Four screw clamps pull an electrical box against the rails of a busbar trunking. Each has a claw that travels on an M8 screw. From the screw's axis:

- The rail's edge is 14 mm away; the rail is 3 mm thick and must be gripped from behind.
- On the opposite side is a guide wall, 16.2 mm away. Side walls are 26.5 mm away to left and right.
- Run out, the claw must lie clear of the rail. The screw's first quarter turn carries it round by friction; it must then stop behind the rail and travel without turning. Undoing the screw swings it back 90 degrees, where it must stop again.
- A 16 mm spacer round the screw supports the claw on the side away from the rail.
- The screw pulls with 3.1 kN at 5 N m.
- Indoors, used a few times in its life. Yearly need: 8,000.

The outline does the indexing. The toe reaches 25 mm, so it overlaps the rail by 11 mm when turned in, yet clears the side walls by 1.5 mm when parked. The side that then faces the rail is only 12 mm from the axis, 2 mm clear of it. The two sides that face the guide wall in turn are 16 mm from the axis, and the corner between them is a 16 mm arc, so the claw can turn past the wall. The corners beyond are farther out and strike it, which stops the swing at 90 degrees both ways.

The toe presses with 3.1 x 8/22 = 1.1 kN. At the tapped hole that bends a section of 20 x 8 mm to about 75 MPa. The 8 mm thickness also gives a full nut's length of M8 thread. S355 plate is laser cut, drilled, tapped and zinc plated.

The part in FreeCAD (millimetres):

```python
"""Claw. Tapped M8. Its toe draws the box home by the rail, and at 5 N m presses with 1100 N.

Its heel bears on the spacer, so that it doesn't bend the bracket whose walls guide it; tightened harder, it lands flat on that spacer."""

import math

import FreeCAD as App
import Part
from FreeCAD import Vector

CLAW_TOE = 25
CLAW_HEEL = 16
CLAW_SIDE = 12
CLAW_T = 8

side_x = math.sqrt(CLAW_TOE**2 - CLAW_SIDE**2)
heel_x = math.sqrt(CLAW_TOE**2 - CLAW_HEEL**2)
diagonal = CLAW_HEEL * math.sqrt(0.5)

corner = Vector(-CLAW_HEEL, -CLAW_SIDE, 0)
toe_start = Vector(side_x, -CLAW_SIDE, 0)
toe_end = Vector(heel_x, CLAW_HEEL, 0)
heel_start = Vector(0, CLAW_HEEL, 0)
heel_end = Vector(-CLAW_HEEL, 0, 0)

outline = Part.Wire([
    Part.LineSegment(corner, toe_start).toShape(),
    Part.Arc(toe_start, Vector(CLAW_TOE, 0, 0), toe_end).toShape(),
    Part.LineSegment(toe_end, heel_start).toShape(),
    Part.Arc(heel_start, Vector(-diagonal, diagonal, 0), heel_end).toShape(),
    Part.LineSegment(heel_end, corner).toShape(),
])

claw = Part.Face(outline).extrude(Vector(0, 0, CLAW_T))
claw = claw.cut(Part.makeCylinder(8 / 2, CLAW_T))

result = claw
Part.show(result)
```
